The lower end of a small sorbent cartridge needs an outlet that also keeps the bed in place. Datum: the barrel's end face.

The barrel is PEEK, 5.6 mm outside. It has an M3 thread 6.5 mm deep, then a plain 2.5 mm hole down to a flat floor at 8.5 mm. In the middle of that floor opens the 1.6 mm bed, closed by a porous disc of the same width that lies level with the floor. The joint on the floor must seal without a separate gasket, and the disc must not be able to come out. Two 1 mm guard pins stand on opposite sides of the tip, 4.6 mm from its axis, and reach 4 and 6 mm beyond the barrel's end.

Buffers, methanol and acetonitrile pass through. If the outlet clogs, 30 bar can build up behind it. Users unscrew it with their fingers to renew the bed. Drops should fall off cleanly. Forty a year, plus spares.

No gasket is allowed, so the tip itself must be soft enough to seal. PTFE does that, resists all these solvents and sheds drops. It is turned from rod and drilled through.

A plain nose, 2.2 mm across and 2.5 mm long, passes through the 2.5 mm hole and presses on the floor. It overlaps the 1.6 mm bed by 0.3 mm all round, and that ring is the seal. The bore is 1 mm, smaller than the disc, so the disc is held as well.

With the outlet clogged, 30 bar on the 2.2 mm nose pushes with 11 N. Six millimetres of M3 thread hold that easily, even in PTFE.

Outside the barrel the tip is 11 mm long, but the guard pins leave only the last 5 mm to the fingers, 3 mm of it straight. A plain round end is too slippery to hold there: on wet PTFE, with a friction of about 0.1, a pinch of 20 N gives 6 N mm, which presses the nose down with about 19 N. PTFE creeps and can lose half of that, which leaves less than the 11 N needed. So two flats, 2.2 mm apart, are milled along those 5 mm. Each is 2 mm wide, and fingers that press with 20 N only 0.3 mm off its middle give 12 N mm, even without friction. That presses the nose down with about 38 N, and if creep takes half, the 19 N left still exceed the 11 N needed. The last 2 mm taper from 3 to 2 mm, so a drop has little rim to cling to. The flats run out in this taper and leave the rim round.

The model, in build123d:

```python
"""Outlet tip."""

from build123d import *

LEAD_IN = 0.4  # chamfer at the thread's inner end
TIP_D = 3
TIP_L = 11
TIP_BORE = 1
TIP_THREAD = 6
NOSE_D = 2.2
NOSE_L = 2.5
TIP_GRIP = TIP_THREAD + NOSE_L
FLAT_W = 2.2  # across the two flats for the fingers
FLAT_L = 5  # the length that the guard pins leave free


def outline(corners):
    """A sketch from corners, rounded where they have a radius."""
    with BuildSketch(mode=Mode.PRIVATE) as sketch:
        Polygon(*[c[:2] for c in corners], align=None)
        for x, y, r in [c for c in corners if len(c) > 2]:
            fillet(sketch.vertices().sort_by_distance((x, y, 0))[0], r)
    return sketch.sketch


def turned(profile, mode=Mode.ADD):
    """Revolves (diameter, z) corners about z."""
    revolve(Plane.XZ * outline([(d / 2, z) for d, z in profile]), Axis.Z, mode=mode)


TIP_PROFILE = [(NOSE_D, -TIP_GRIP), (NOSE_D, -TIP_THREAD), (TIP_D, LEAD_IN - TIP_THREAD), (TIP_D, TIP_L - 2), (TIP_D - 1, TIP_L)]


def about_bore(profile, d=0):
    return [(d, profile[0][1]), *profile, (d, profile[-1][1])]


with BuildPart() as p:
    turned(about_bore(TIP_PROFILE, TIP_BORE))
    with Locations(*[(0, s * (FLAT_W + TIP_D) / 2, TIP_L - FLAT_L / 2) for s in (-1, 1)]):
        Box(TIP_D, TIP_D, FLAT_L, mode=Mode.SUBTRACT)

result = p.part
```
